A forklift's control box hangs between two guard posts by its end walls. This is the end wall. Positions are back and up from the box's lower front corner, in mm.

- Shell: 1.9 mm sheet bent to a channel, 252 deep and 320 high outside, front corners rounded to 3.8; it is welded to the wall.
- Three 19 mm round spacers, welded on outside at (98, 277), (173, 277) and (121, 158), carry the box.
- Door: M5 screws at (242, 50) and (242, 270), and an 8 mm stud welded on at (239, 300).
- Cable gland M50 with a lock nut at (137, 75).
- The box weighs about 50 kg; allow 3 g of shock.
- Rain; 400 a year.

The whole box hangs on this wall and its twin: 25 kg at 3 g is about 740 N on each side, brought in through three spacers. The shell's 1.9 mm sheet would be thin for that, and would hold an M5 screw by little more than two turns. At 4.76 mm the door screws get six turns straight in the wall, and the spacers stand on a stiff base.

The wall is laser cut from mild steel. It covers the shell's end and follows its outline, with the same rounded front corners, so the seam runs along one edge.

The only openings are the two tapped holes and a 50.5 mm hole for the gland, which its nut clamps. Spacers and stud are welded onto the plain face, so no further holes need sealing against rain. A flat piece without bends serves either end of the box.

The part in build123d (millimetres):

```python
"""Box side. x runs back and z up, as on the truck: the box's lower front corner, from which the brief measures, lies at x = 1273, z = 1545."""

import math
from build123d import *

T2 = 1.9
T5 = 4.76
BOX_X = (1273, 1525)
BOX_Z = (1545, 1865)
BOX_MID = sum(BOX_Z) / 2
GLAND_AT = (1410, 1620)
GLAND_D = 50
DOOR_SCREWS = [(BOX_X[1] - 10, BOX_MID + s * 110) for s in (-1, 1)]
SIDE = Plane.XZ
CUT = Mode.SUBTRACT


def path(corners, closed=False):
    """Lines through corners (u, v), with an arc at each (u, v, radius)."""
    points, turns, edges = [Vector(*c[:2]) for c in corners], [], []
    for i, (p, corner) in enumerate(zip(points, corners)):
        if len(corner) < 3:
            turns.append((p, p))
            continue
        a, b = (points[i - 1] - p).normalized(), (points[(i + 1) % len(points)] - p).normalized()
        half, r = math.acos(a.dot(b)) / 2, corner[2]
        turns.append((p + a * (r / math.tan(half)), p + (a + b).normalized() * (r / math.sin(half) - r), p + b * (r / math.tan(half))))
    for i, turn in enumerate(turns):
        edges += [Edge.make_three_point_arc(*turn)] if len(turn) == 3 else []
        onward = turns[(i + 1) % len(turns)][0]
        if (closed or i < len(turns) - 1) and (onward - turn[-1]).length > 1e-6:
            edges.append(Edge.make_line(turn[-1], onward))
    return Wire(edges)


def outline(corners):
    face = Face(path(corners, True))
    return face if face.normal_at().Z > 0 else -face


def pierce(d, points):
    """Round holes in the sketch being drawn."""
    with Locations(*points):
        Circle(d / 2, mode=CUT)


with BuildPart() as side:
    with BuildSketch(SIDE):
        add(outline([(BOX_X[1], BOX_Z[0]), (BOX_X[0], BOX_Z[0], 2 * T2), (BOX_X[0], BOX_Z[1], 2 * T2), (BOX_X[1], BOX_Z[1])]))
        pierce(5, DOOR_SCREWS)
        pierce(GLAND_D + 0.5, [GLAND_AT])
    extrude(amount=T5 / 2, both=True)

result = side.part
```
